A camera screws onto this part, which then drops into an adapter so that the camera can be turned, clamped or lifted away with it. Measured from the seat's floor, which has a 22 mm opening, the seat is 30 mm across and 8 mm deep, the camera's face must rest at 8.4 mm, and its C-mount socket (1-32 UN, 5 mm deep) takes a thread of 4 mm at most; a thumbscrew's flat point, 2.8 mm across, presses radially at 4 mm height with up to 400 N against two edges on the seat's far side. Backed off 0.25 mm the point must let the part turn but not lift, and backed off 1.5 mm it must release it; a part stuck in a camera must come out with a tool, light 14 mm wide must pass, and 3,000 are made each year.

The thumbscrew has to hold, guide and release, so a groove runs right round the part. It is 1 mm deep with a 3 mm floor for the 2.8 mm point and 45 degree flanks. Backed off 0.25 mm, the point still stands 0.75 mm deep in it; at 1.5 mm it is clear.

The groove leaves a land above the screw and one below, both 29.95 mm across. The clamp presses both against the seat, which squares the camera. At 400 N I estimate 380 MPa under the point, below the 490 or so at which 6061-T6 starts to yield in such a contact.

The part is turned, with lands and groove in one chucking, and black anodised. The C-mount thread stands 3.8 mm above the shoulder, 1.2 mm short of the socket's floor, with a relief so that the camera seats flat. The bore is 21 mm. Two notches in the foot, 1.5 mm wide, take a spanner.

The part in OpenSCAD (millimetres):

```openscad
// C-mount insert.

$fn = 96;

EDGE = 0.2;                     // break on turned edges
LEAD_IN = 0.5;                  // chamfer at thread starts and mouths
PLAY = 0.05;                    // fit in the seat, taken off the insert's diameter
RELIEF_W = 1.3;                 // thread reliefs
RELIEF_DEPTH = 0.55;
PORT_L = 5;
FLANGE_H = 7.5;
RING_H = 23;
RING_GAP = 0.3;
COLLAR_H = 8;
SEAT_D = 30;
SEAT_DEPTH = 8;
C_D = 25.4;
C_L = 3.8;
INSERT_H = 8.4;
INSERT_BORE = 21;
VEE_DEPTH = 1;                  // clamping groove with 45 degree flanks
VEE_FLAT = 3;
NOTCH_SPAN = 27;                // over two spanner notches in the foot
NOTCH_W = 1.5;
NOTCH_DEPTH = 0.8;
WASHER_T = 0.5;
INSERT_D = SEAT_D - PLAY;
FLANGE_Z = PORT_L + FLANGE_H;
RING_Z = FLANGE_Z + WASHER_T;
COLLAR_Z = RING_Z + RING_H + RING_GAP;
FLOOR_Z = COLLAR_Z + COLLAR_H - SEAT_DEPTH;
THUMB_Z = COLLAR_Z + COLLAR_H / 2;
VEE_Z = THUMB_Z - VEE_FLAT / 2;

eps = 0.01;

function corner(c) = [c[0] / 2, c[1]];
function toward(a, b, dist) = a + dist * (b - a) / norm(b - a);

// Half section of a turned piece, from its corners: [diameter, z] or [diameter, z, chamfer].
module half_section(outline) {
    n = len(outline);
    polygon([
        for (i = [0 : n - 1])
            let (p = corner(outline[i]),
                 before = corner(outline[(i + n - 1) % n]),
                 after = corner(outline[(i + 1) % n]))
            each len(outline[i]) > 2
                ? [toward(p, before, outline[i][2]), toward(p, after, outline[i][2])]
                : [p]
    ]);
}

module slot(span, width) {
    hull()
        for (side = [-1, 1])
            translate([side * (span - width) / 2, 0])
                circle(d = width);
}

module insert() {
    d = INSERT_D;
    relief = C_D - 2 * RELIEF_DEPTH;
    root = d - 2 * VEE_DEPTH;
    root_z = VEE_Z - FLOOR_Z;
    top = INSERT_H + C_L;

    difference() {
        rotate_extrude()
            half_section([
                [INSERT_BORE, 0, EDGE],
                [d, 0, EDGE],
                [d, root_z - VEE_DEPTH],
                [root, root_z],
                [root, root_z + VEE_FLAT],
                [d, root_z + VEE_FLAT + VEE_DEPTH],
                [d, INSERT_H, EDGE],
                [relief, INSERT_H],
                [relief, INSERT_H + RELIEF_W],
                [C_D, INSERT_H + RELIEF_W],
                [C_D, top, LEAD_IN],
                [INSERT_BORE, top, EDGE]
            ]);
        translate([0, 0, -eps])
            linear_extrude(NOTCH_DEPTH + eps)
                slot(NOTCH_SPAN, NOTCH_W);
    }
}

insert();
```
